A high-pressure pump unit of about 2,200 kg needs a base that also catches leaking water and the pump's 8 litres of oil.

Measure from the base's middle and from the hall floor.

- Four steel feet, 200 mm across by 120 mm along, end at 110 mm. They are centred ±570 mm across, and 610 mm to the front and 620 mm to the rear along. The worst carries 7.5 kN.
- Two bearers, 120 mm wide, cross the base above the feet and carry the pump.
- Six 40 mm posts carry the enclosure: −606.5 and 643.5 mm across; −1,053, 150 and 1,053 mm along.
- The enclosure's walls end at 420 mm. Their outer faces are at ±1,075 mm along and 665.5 mm across.
- On the door side, a sill's flange comes down to 400 mm, with its outer face at −667.5 mm.

A tank's tray begins 1,100 mm in front of the middle. Yearly need: 20.

A base that carries the unit and holds its leaks can be one tub. It is steel sheet, 4 mm thick, cut by laser and folded up on four sides to 1,343 × 2,162 × 330 mm. The corners are welded shut, and powder coating protects it.

DC01 was chosen, but that is cold-rolled and normally ends at 3 mm. Before the tub is made, it must change to pickled hot-rolled S235 in sheets 2,000 mm wide, as the flat blank measures about 1,990 × 2,810 mm. The last two folds need a punch taller than 330·√2 = 467 mm, to clear the sides that are already up. Without one, two opposite sides are folded as separate angles and welded on.

The sides end at 440 mm, 20 mm above the lower edges of the enclosure's walls, and stand 2 mm outside them. What runs down a wall inside therefore drops into the tub. On the door side the sill's flange lies against the tub's inner face and is welded there.

The bearers stand right above the feet, so at the feet the pump's weight squeezes the floor instead of bending it. The posts stand close to the folded sides, which are 330 mm deep and carry the enclosure to the feet, even from the corner posts, which stand 443 mm beyond them at the front and 433 mm at the rear.

The floor has no holes. All 8 litres of oil would stand only 8,000,000/(1,335 · 2,154) = 3 mm deep.

The model, in CadQuery:

```python
"""Plinth. Its origin is the middle of its underside, 110 mm above the hall floor; x runs across, away from the doors, and y to the rear."""

import cadquery as cq

TRAY_Z = 110
UNIT_Y0 = 1745
UNIT_Y1 = 3895
UNIT_X1, PLINTH_X1 = 1302, 1308
PLINTH_X0 = -35
PLINTH_TOP = 440
PLINTH_T = 4
UPRIGHT = (True, True, False)


def channel(w, l, h, t):
    """A sheet with two opposite sides folded up at x = -w / 2 and w / 2, its ends relieved at the corners."""
    outside = cq.Workplane("XY").box(w, l, h, centered=UPRIGHT).edges("|Y and <Z").fillet(2 * t)
    inside = (
        cq.Workplane("XY", origin=(0, 0, t))
        .box(w - 2 * t, l, h, centered=UPRIGHT)
        .edges("|Y and <Z")
        .fillet(t)
    )
    ends = (
        cq.Workplane("XY")
        .box(w + 2, l - 4 * t, h, centered=UPRIGHT)
        .union(
            cq.Workplane("XY", origin=(0, 0, 2 * t))
            .box(w + 2, l - 2 * (t + 0.2), h - 2 * t, centered=UPRIGHT)
        )
    )
    return outside.cut(inside).intersect(ends)


def pan(w, l, h, t):  # without the weld beads in its corners
    """A sheet of w by l on z = 0 with four sides folded up to h, inside radius t; the corners are relieved and welded shut."""
    return channel(w, l, h, t).union(channel(l, w, h, t).rotate((0, 0, 0), (0, 0, 1), 90))


result = pan(PLINTH_X1 - PLINTH_X0, UNIT_Y1 - UNIT_Y0 + 2 * (PLINTH_X1 - UNIT_X1), PLINTH_TOP - TRAY_Z, PLINTH_T)
```
